Inside the cargo bay of a drone, two frames take the load from a cradle at the sides to posts in the roof. Design one frame. Datum: the bay's centreline, at the height of its joint; y across, z up, in mm.
- Roof: underside at z 164.6 out to y ±199; from there it slopes down to the side walls at z 109. Two posts come down through it at y ±88; each ends in a 14 mm nose with an M6 thread.
- Side walls: inner faces at y ±266. At z 52 the cradle is held from outside by spacers, which also have 14 mm noses and M6 threads. The cradle's lugs begin at y ±287.
- Keep free for cargo: y ±225, up to z 80.
- Worst landing: 54 kg at 6 g over two frames, so 800 N down at each side.
- Dry inside, -10 to +40 °C.
- 200 a year, as light as possible.

The frame is a bow that bends most at the roof posts. The load acts about 200 mm outboard of them: 800 N x 200 mm = 160 N m. A 30 x 30 x 2 mm tube of 6061-T6, less its holes, has a section modulus of about 1230 mm³ there. That gives some 130 MPa, about half of yield.

One tube bent twice needs no welds, which would soften the metal near the highest stress. The bends have a centreline radius of 90 mm, three times the tube's width, and still clear the cargo space and, by 2 mm, the roof's slopes. They stretch the outer wall by 15 / 90 = 17%, and T6 bears only about 12%, so the tube is bent over a mandrel as T4 and aged to T6 afterwards. The legs stand at y ±247.5 and end at z 26.

Screws pulled across a hollow tube would crush it. Each hole is therefore 14.2 mm in the outer wall and 6.6 mm in the inner one. The noses pass through to the inner wall, so the screws can't squeeze the tube flat.

The model, in FreeCAD:

```python
"""Lid bow. Takes the cargo's weight from the cradle to the hanger posts. Z is measured from the ground, 310 below the bay's joint."""

import FreeCAD as App
import Part
from FreeCAD import Vector

BOTH = (1, -1)
FLOOR_Z = 534
BRACKET_Y = 88
TUB = [(85, 560, 258), (310, 686, 270)]
LID, LID_T = [TUB[-1], (420, 680, 266), (476, 630, 200)], 1.4
CRADLE_Y = 302.5
CRADLE_SCREW_Z = 362
BOW, BOW_WALL, BOW_Y, BOW_R, BOW_END, HANGER_Y = 30, 2, 247.5, 90, 336, BRACKET_Y
HANGER_NOSE_D = 14
BOW_Z = LID[-1][0] - LID_T - 0.1 - BOW / 2  # a bond line under the roof

BOX_INSIDE_R = 0.5


def rounded_rectangle(w, h, r):
    x, y = w / 2 - r, h / 2 - r
    centres = [(x, y), (-x, y), (-x, -y), (x, -y)]
    arcs = [
        Part.makeCircle(r, Vector(cx, cy, 0), Vector(0, 0, 1), 90 * i, 90 * (i + 1))
        for i, (cx, cy) in enumerate(centres)
    ]
    edges = []
    for i, arc in enumerate(arcs):
        following = arcs[(i + 1) % 4]
        edges += [arc, Part.makeLine(arc.Vertexes[-1].Point, following.Vertexes[0].Point)]
    return Part.Face(Part.Wire(edges))


def box_tube(w, h, wall):
    outside = rounded_rectangle(w, h, wall + BOX_INSIDE_R)
    inside = rounded_rectangle(w - 2 * wall, h - 2 * wall, BOX_INSIDE_R)
    return outside.cut(inside).Faces[0]


def arch(section):
    """A bent box tube in the YZ plane."""
    bend_z = BOW_Z - BOW_R
    pivot = Vector(0, -BOW_Y + BOW_R, bend_z)
    axis = Vector(-1, 0, 0)

    leg = section.translated(Vector(0, -BOW_Y, BOW_END)).extrude(Vector(0, 0, bend_z - BOW_END))
    bend_start = section.translated(Vector(0, -BOW_Y, bend_z))
    bend = bend_start.revolve(pivot, axis, 90)
    top = bend_start.rotated(pivot, axis, 90).extrude(Vector(0, 2 * (BOW_Y - BOW_R), 0))

    others = [piece.mirror(Vector(0, 0, 0), Vector(0, 1, 0)) for piece in (leg, bend)]
    return top.multiFuse([leg, bend] + others).removeSplitter()


bow = arch(box_tube(BOW, BOW, BOW_WALL))

holes = [Part.makeCylinder(6.6 / 2, 2 * CRADLE_Y, Vector(0, -CRADLE_Y, CRADLE_SCREW_Z), Vector(0, 1, 0))]
for s in BOTH:
    holes += [
        Part.makeCylinder(6.6 / 2, FLOOR_Z, Vector(0, s * HANGER_Y, 0)),
        Part.makeCylinder(HANGER_NOSE_D / 2 + 0.1, BOW, Vector(0, s * BOW_Y, CRADLE_SCREW_Z), Vector(0, s, 0)),
        Part.makeCylinder(HANGER_NOSE_D / 2 + 0.1, BOW, Vector(0, s * HANGER_Y, BOW_Z)),
    ]
for hole in holes:
    bow = bow.cut(hole)

result = bow.removeSplitter()
Part.show(result)
```
